Please close the wafer end of an ellipsometer's lighting arm against dust and stray light, and let the beam out.

Zero is where the beam crosses the end of the arm's bench; x runs toward the wafer, y across, z away from the bench. The bench's end face is 77 mm wide, from z -68 to -48, with M4 threads at y ±18, z -59. They can be reached only from the wafer side. The arm's cover starts at the same plane; its outside is 80 mm wide and runs from z -68 to 50.

The beam is up to 10 mm wide here. It meets the wafer at x 116, at 30° to the wafer's surface. Wafers travel under the nose, and tilt and overtravel can bring them 2.9 mm nearer; they must never touch. Apart from its own weight the nose carries nothing, but it is lifted with the head, so keep it light. 30 a year.

The nose continues the arm's 80 × 118 mm outline for 27 mm and narrows to 64 mm at the tip. The taper is for the wafer. The lower front edge stands 89 × sin 30° - 32 × cos 30° = 17 mm above it, where straight sides would leave 10 mm. After the 2.9 mm of tilt and overtravel, 14 mm remains.

It is milled from a block of 6061-T6; each slanted side is then faced on an angle plate. Black anodising keeps stray light down.

A pocket 54 × 88 mm and 22 mm deep opens toward the arm. It saves about 0.28 kg and leaves a 5 mm front wall. The beam leaves through a 14 mm hole, with 2 mm to spare all round.

Behind the pocket the block stays solid where it meets the bench. Two M4 screws go in from the front through 8 mm wells, and their heads seat 8 mm from the bench, so short screws are enough.

CAD program (build123d, mm):

```python
"""Left nose. Here x runs away from the wafer, against the brief's x: the tip is at x -27, and the beam meets the wafer at x -116."""

from typing import NamedTuple
from build123d import *

LEFT = (-1, 0, 0)
SIDES = (-1, 1)
CAP = "ISO4762"
COUNTERSUNK = "ISO10642"
CLEARANCE = {1.6: 1.8, 2: 2.4, 2.5: 2.9, 3: 3.4, 4: 4.5, 5: 5.5, 6: 6.6, 8: 9}
COUNTERBORE = {2: 4.4, 2.5: 5, 3: 6.5, 4: 8, 5: 10, 6: 11, 8: 15}
WASHER = {4: (4.3, 9, 0.8), 5: (5.3, 10, 1), 6: (6.4, 12, 1.6)}  # bore, outside, thickness


def frame(origin, z, x=None):
    """A place with its z along the given way."""
    return Location(Plane(origin=origin, x_dir=x, z_dir=z))


def seats(points, way, along=None):
    """Places of screw heads that look along way; along is the run of the slot under them."""
    return [frame(point, way, along) for point in points]


def each(frames, *places):
    """The same places in every one of the frames."""
    return [at * place for at in frames for place in places]


def mirrored(half):
    """An outline from its right half."""
    return half + [(-x, *rest) for x, *rest in reversed(half) if x]


class Screws(NamedTuple):
    """A set of like screws. grip: from the head's seat to the start of the female thread; sunk: depth of the counterbore."""
    standard: str
    d: float
    length: float
    grip: float
    seats: list
    sunk: float = 0

    def on(self, *frames):
        """The set repeated in each of the frames."""
        return self._replace(seats=each(frames, *self.seats))

    def within(self, place):
        """The set as a piece that stands at place sees it."""
        return self.on(place.inverse())

    @property
    def size(self):
        return self.standard, self.d, self.length

    @property
    def washers(self):
        return each(self.seats, Pos(0, 0, -WASHER[self.d][2]))

    @property
    def nuts(self):
        return each(self.seats, Pos(0, 0, -self.grip))


ARM_W = 80
ARM_FRONT = 50
ARM_BACK = -68
COVER_T = 1.5
SPINE_T = 20
BENCH = ARM_BACK + SPINE_T  # the spine's face, on which the optics stand
NOSE_L = 27
NOSE_TIP_W = 64
NOSE_WALL = 5
BEAM_HOLE = 14
NOSE_SCREWS = Screws(CAP, 4, 16, 8, seats([(-8, side * 18, BENCH - 11) for side in SIDES], LEFT), sunk=NOSE_L)


def outline(points):
    """A face through (x, y) or (x, y, corner radius)."""
    flat = [point[:2] for point in points]
    clockwise = sum((b[0] - a[0]) * (b[1] + a[1]) for a, b in zip(flat, flat[1:] + flat[:1])) > 0
    with BuildSketch(mode=Mode.PRIVATE) as face:
        Polygon(*(flat[::-1] if clockwise else flat), align=None)
        for x, y, radius in [point for point in points if len(point) == 3]:
            fillet(face.vertices().sort_by_distance((x, y, 0))[0], radius)
    return face.sketch


def prism(points, start, end, plane=Plane.XY, mode=Mode.ADD):
    """An outline on a plane, extruded from start to end along its normal."""
    extrude(plane.offset(start) * outline(points), amount=end - start, dir=plane.z_dir, mode=mode)


def rod(d, start, end, at=(Pos(),), mode=Mode.ADD):
    """A cylinder from start to end along the z of each place."""
    with Locations(*each(at, Pos(0, 0, (start + end) / 2))):
        Cylinder(d / 2, abs(end - start), mode=mode)


def bore(d, start, end, at=(Pos(),)):
    rod(d, start, end, at, Mode.SUBTRACT)


def clear(*sets):
    """Clearance holes, with counterbore or countersink, for sets of screws."""
    for screws in sets:
        bore(CLEARANCE[screws.d], 0, -screws.grip, screws.seats)
        if screws.sunk:
            bore(COUNTERBORE[screws.d], 0, screws.sunk, screws.seats)
        if screws.standard == COUNTERSUNK:
            with Locations(*screws.seats):
                Cone(screws.d / 2, 1.12 * screws.d, 0.62 * screws.d, align=(Align.CENTER, Align.CENTER, Align.MAX), mode=Mode.SUBTRACT)


hole = BEAM_HOLE

with BuildPart() as nose:
    prism([(0, -ARM_W / 2), (0, ARM_W / 2), (-NOSE_L, NOSE_TIP_W / 2), (-NOSE_L, -NOSE_TIP_W / 2)], ARM_BACK, ARM_FRONT)
    fillet(nose.edges().group_by(Axis.Z)[-1].filter_by(Axis.Y, reverse=True), 2 * COVER_T)
    pocket = [(y, z, 6) for y, z in mirrored([(NOSE_TIP_W / 2 - NOSE_WALL, BENCH + NOSE_WALL), (NOSE_TIP_W / 2 - NOSE_WALL, ARM_FRONT - NOSE_WALL)])]
    prism(pocket, NOSE_WALL - NOSE_L, 0, Plane.YZ, Mode.SUBTRACT)
    bore(hole, 0, NOSE_L, [frame((0, 0, 0), LEFT)])
    clear(NOSE_SCREWS)

result = nose.part
```
